A hopping robot's leg hangs from a U-shaped bracket of 1.9 mm aluminium sheet, 28 mm wide. Hip torque of 5.5 N m comes down one leg of the U and has to reach four screws in the middle of its back; the sheet alone twists too far. Design the part that lies on the back, inside the U, and carries the torque across. Two a year.

From the middle of the back, x toward the U's legs, in mm:
- M3 × 12 screws at (±7, ±7) pass through this part, the sheet and a 3.6 plastic wall, into threads 4 deep.
- M2.5 screws come up through the sheet at (±18.3, 9.5) and must end in this part.
- M2.5 screws at (±18.3, -9.5) pass on into a plastic brace above.
- Room in plan: 46.4 × 25.

The torque twists a flat strip, whose stiffness grows with the cube of its thickness, so a thick plate relieves the thin sheet. The sheet alone would see 3 × 5,500 / (28 × 1.9²) = 163 MPa in shear, beyond the 110 MPa or so at which 5052-H32 yields. A plate of 3.04 mm takes nearly four fifths of the torque, 4.3 N m, and works at 3 × 4,300 / (24.6 × 3.04²) = 57 MPa between its screws.

That thickness also suits the screws: an M3 × 12 enters its 4 mm thread by 3.5 mm and does not bottom.

The plate measures 46 × 24.6 mm, which fills the room with 0.2 mm to spare all round. The torque enters at the corners, so the M2.5 screws sit there. Two holes are tapped and two are clear.

Outline and M3 holes are laser-cut. The corner holes are too small for the shop's beam in this thickness, so they are drilled in a jig. The plate is then anodised.

CAD program (build123d, mm):

```python
"""Fork plate. Takes the hip torque from the corners of the bracket's back to the four M3 screws in its middle"""

from build123d import *

M2_5_CLEAR = 2.7
M3_CLEAR = 3.4
MAGNET_SCREWS = [(x, y) for x in (-7, 7) for y in (-7, 7)]
FORK_CORNER = 2
FORK_PLATE = (46, 24.6)
FORK_PLATE_T = 3.04
BRACE_SCREWS = [(-18.3, -9.5), (18.3, -9.5)]
PLATE_SCREWS = [(x, -y) for x, y in BRACE_SCREWS]


def fork_plate_plan():
    with BuildSketch() as plan:
        RectangleRounded(*FORK_PLATE, FORK_CORNER)
        with Locations(*MAGNET_SCREWS):
            Circle(M3_CLEAR / 2, mode=Mode.SUBTRACT)
    return plan.sketch


with BuildPart() as plate:
    extrude(fork_plate_plan(), amount=FORK_PLATE_T)
    for places, d in ((BRACE_SCREWS, M2_5_CLEAR), (PLATE_SCREWS, 2.5)):
        with Locations(*places):
            Hole(d / 2)

result = plate.part
```
